Two parallel side plates form the beam under a drone that carries both retracting legs. Design one plate; the same part serves front and rear.

Datum: midway between the leg axles; x across, z up. All positions are mirrored at ±x.
- Axles, 6 mm: x 122, z 0.
- Hangers, M3: x 49 and 115, z 15.
- Screw housing: M3 at x 56.5 and 68.5, z -12; 3 mm dowels at the same x, z -25.
- Leg nut, 6 mm across flats and 8 mm long: slides along z -25 from x 84.3 to 130.8, plus 1.5 mm at each end.
- Limit switches, M1.6 threads: x 88.1 and 127, each ±3.25, z -10.8.
- Hard landing, per plate: 790 N down from the nut at x 84.3, 880 N up at the axle.
- The body is at z 22.5; under it the hangers' ears, 8 mm wide, reach across the plate's top edge, down to z 19.5. At x 73 and 103 the ends of M3 screws and their nuts hang over the rear plate's edge, down to z 19.6. Thickness available: 3 mm.
- 120 a year, as light as possible.

One plate across both axles lets the legs' bending moments meet in the beam and spares the body. I mill it from 2.5 mm 7075, 284 mm long and 55 mm high.

Each leg bends the plate with 880 N × 37.7 mm, about 33 N m. The largest windows leave chords 8 mm high, 47 mm apart, so each carries some 700 N, or 35 MPa. That makes the windows cheap in strength.

The nut's slot is 6.1 mm wide and 58.2 mm long. With the leg down, the nut presses on the 8 mm strip below the slot, only 6 mm from its end. Local bending there is about 140 MPa, which is why I want 7075.

One dowel hole, at x 68.5, is reamed and locates the housing. The other is a 4 × 3.03 mm slot that only levels it, so the dowels' spacing may vary. All holes are mirrored, so one part serves both sides.

The part in CadQuery (millimetres):

```python
"""Cheek. One rail carries both axles, so that the legs' splay doesn't bend the body.

Drawn flat: y here is the brief's z, and z runs through the thickness from its middle.
"""

import math
import cadquery as cq

TOP_T, LOWER_T = 2, 1.5
GAP = 30  # between the body's top and lower plates
FLOOR = -TOP_T - GAP  # top face of the body's lower plate; FLOOR, BELLY and AXLE_Z count from the body's top face
BELLY = FLOOR - LOWER_T
HANGER_X = (49, 115)
CLEAR = {2: 2.4, 3: 3.4, 4: 4.2}
AXLE_X, AXLE_Z = 122, -56
RETRACT = 70
SIDE_T = 2.5
AXLE_D = 6
CRANK = 39
LINK_L = 25
LINK_LEAN = 3
SCREW_Z = -LINK_L * math.cos(math.radians(LINK_LEAN))
NUT_X = LINK_L * math.sin(math.radians(LINK_LEAN)) - CRANK  # the nut with the leg down
NUT_UP_X = math.sqrt(LINK_L ** 2 - (SCREW_Z + CRANK * math.sin(math.radians(RETRACT))) ** 2) - CRANK * math.cos(math.radians(RETRACT))
STROKE, OVERRUN = NUT_UP_X - NUT_X, 1.5  # a switch stops the nut this far short of each end of its slot
JOURNAL_D = 8
NUT_SLOT_W = 6.1
NUT_SLOT_R = 2.2
NUT_SLOT_L = STROKE + JOURNAL_D + 2 * OVERRUN + 0.7  # the flats' corners meet the slot's radii first
HANGER_SCREW_Z = 7.5
CHEEK_END, CHEEK_R = [(20, -36), (20, -18), (8, 19)], 4
CHEEK_WINDOWS = [((-18, -3), (18, 24)), ((-50, 3), (34, 16)), ((-97, -8.5), (42, 39))]  # place, size
NUT_SLOT_AT = (NUT_X + STROKE / 2, SCREW_Z)
HOUSING_X = -70.5
HOUSING_SCREWS = (5, 17)
HOUSING_SCREW_Z = 13
DOWEL = (3, 6)
DOWEL_SLOT = (4, DOWEL[0] + 0.03)  # in the cheeks, along the line of a housing's two dowels
SWITCH_HOLES = 6.5
SWITCH_SCREW = 1.6
SWITCH_UP = 14.2
SWITCH_IN = 3.8
SWITCH_XS = (NUT_X + SWITCH_IN, NUT_UP_X - SWITCH_IN)  # leg down, leg up


def both_ends(*points):
    """Points about an axle, at both ends of a cheek."""
    return [(side * (AXLE_X + x), z) for side in (1, -1) for x, z in points]


def rounded_blocks(place, size, r):
    """Blocks as thick as the cheek, with rounded corners, at both of its ends."""
    return cq.Workplane("XY").pushPoints(both_ends(place)).box(*size, SIDE_T).edges("|Z").fillet(r)


CHEEK_HOLES = ([(x - AXLE_X, BELLY - HANGER_SCREW_Z - AXLE_Z) for x in HANGER_X]
               + [(HOUSING_X + x, SCREW_Z + HOUSING_SCREW_Z) for x in HOUSING_SCREWS])
DOWEL_SLOT_AT, DOWEL_HOLE_AT = [(HOUSING_X + x, SCREW_Z) for x in HOUSING_SCREWS]
CHEEK_TAPS = [(x + side * SWITCH_HOLES / 2, SCREW_Z + SWITCH_UP) for x in SWITCH_XS for side in (1, -1)]

ends = both_ends(*CHEEK_END)
cheek = (
    cq.Workplane("XY")
    .polyline(ends[:len(CHEEK_END)] + ends[:len(CHEEK_END) - 1:-1])
    .close()
    .extrude(SIDE_T / 2, both=True)
    .edges("|Z")
    .fillet(CHEEK_R)
)
for place, size in CHEEK_WINDOWS:
    cheek = cheek.cut(rounded_blocks(place, size, CHEEK_R))
# guides the nut and takes the links' load from it
cheek = cheek.cut(rounded_blocks(NUT_SLOT_AT, (NUT_SLOT_L, NUT_SLOT_W), NUT_SLOT_R))
# the dowel in the reamed hole locates the housing, and the one in this slot only levels it
cheek = (
    cheek.faces(">Z").workplane(origin=(0, 0, 0))
    .pushPoints(both_ends(DOWEL_SLOT_AT))
    .slot2D(*DOWEL_SLOT)
    .cutThruAll()
)
for places, d in (([(0, 0)], AXLE_D), (CHEEK_HOLES, CLEAR[3]), ([DOWEL_HOLE_AT], DOWEL[0]), (CHEEK_TAPS, SWITCH_SCREW)):
    cheek = cheek.faces(">Z").workplane(origin=(0, 0, 0)).pushPoints(both_ends(*places)).hole(d)

result = cheek
```
